The lid of our bioreactor is closed by hand, without tools, by three of these; that makes 900 a year.

Each runs on a silver-plated M6 stud that stands 10 mm above the lid's top face. The stud passes through a 6.6 mm slot, open to the lid's rim. The slot's inner end is round, and the stud's axis lies 11 mm inside the rim. The part presses on the steel beside the slot.

The user tightens to 1.2 N m, which gives about 1,000 N of pull. Wet or gloved fingers must manage that. At the rear stud, two round posts of 16 mm diameter and 14 mm height stand with their axes 24.7 mm from the stud's. The part is taken off at each cleaning, and sees steam at 121 °C and ethanol.

Fingers have to give 1.2 N m, so the head is a wing 24 mm wide and 13 mm thick. Its flats are 20 mm long, so two fingertips at their opposite ends press with at least 1.2 / 0.020 = 60 N each. On the 14 mm stem they would need 86 N.

The stem lifts the head 10 mm off the lid, which gives the fingers room. It bears beside the slot on about 70 mm², or 14 MPa at 1,000 N. The head passes the rear posts by 4.7 mm.

The nut is turned from 304, and the two flats are milled with a 4 mm radius at their root, which wipes clean. Tumbling and polishing leave no sharp edge for gloves.

The M6 thread is blind and 14 mm deep. It takes all 10 mm of stud with 4 mm to spare, so the nut can't bottom before it clamps. The stud's silver keeps steel from galling on steel.

The part in FreeCAD (millimetres):

```python
"""Hand nut."""

import FreeCAD as App
import Part
from FreeCAD import Vector

NUT_STEM, NUT_STEM_H, NUT_D, NUT_H, NUT_WING, NUT_WING_H, NUT_TAP = 14, 10, 24, 30, 13, 14, 14


def turned(*profile):
    """Revolves corners (diameter, z) about Z."""
    points = [Vector(d / 2, 0, z) for d, z in dict.fromkeys(profile)]
    face = Part.Face(Part.makePolygon(points + points[:1]))
    return face.revolve(Vector(0, 0, 0), Vector(0, 0, 1), 360)


def barrel(d, z0, z1, low=0, high=0):
    """A round step from z0 up to z1, its low and high edges chamfered; a negative chamfer flares, as at a bore's mouth."""
    return turned((0, z0), (d - 2 * low, z0), (d, z0 + abs(low)), (d, z1 - abs(high)), (d - 2 * high, z1), (0, z1))


def wings(width, z0, root):
    """The waste beside two flats along X from z0 upward, for fingers or a spanner."""
    waste = Part.makeBox(40, 20, 40, Vector(-20, width / 2, z0))
    corner = Vector(0, width / 2, z0)
    waste = waste.makeFillet(root, [e for e in waste.Edges if e.CenterOfMass.isEqual(corner, 1e-4)])
    return [waste, waste.rotated(Vector(0, 0, 0), Vector(0, 0, 1), 180)]


def tapped(d, pitch, mouth, depth):
    """A blind tapped hole that goes up from its mouth, drilled two pitches deeper."""
    core, end = d - pitch, mouth + depth + 2 * pitch
    return turned((0, mouth), (d, mouth), (d, mouth + depth), (core, mouth + depth), (core, end), (0, end + 0.18 * core))


nut = barrel(NUT_STEM, 0, NUT_STEM_H, low=0.5)
nut = nut.fuse(barrel(NUT_D, NUT_STEM_H, NUT_H, low=1, high=2))
nut = nut.cut(wings(NUT_WING, NUT_H - NUT_WING_H, root=4))
nut = nut.cut(tapped(6, 1, 0, NUT_TAP))

result = nut.removeSplitter()
Part.show(result)
```
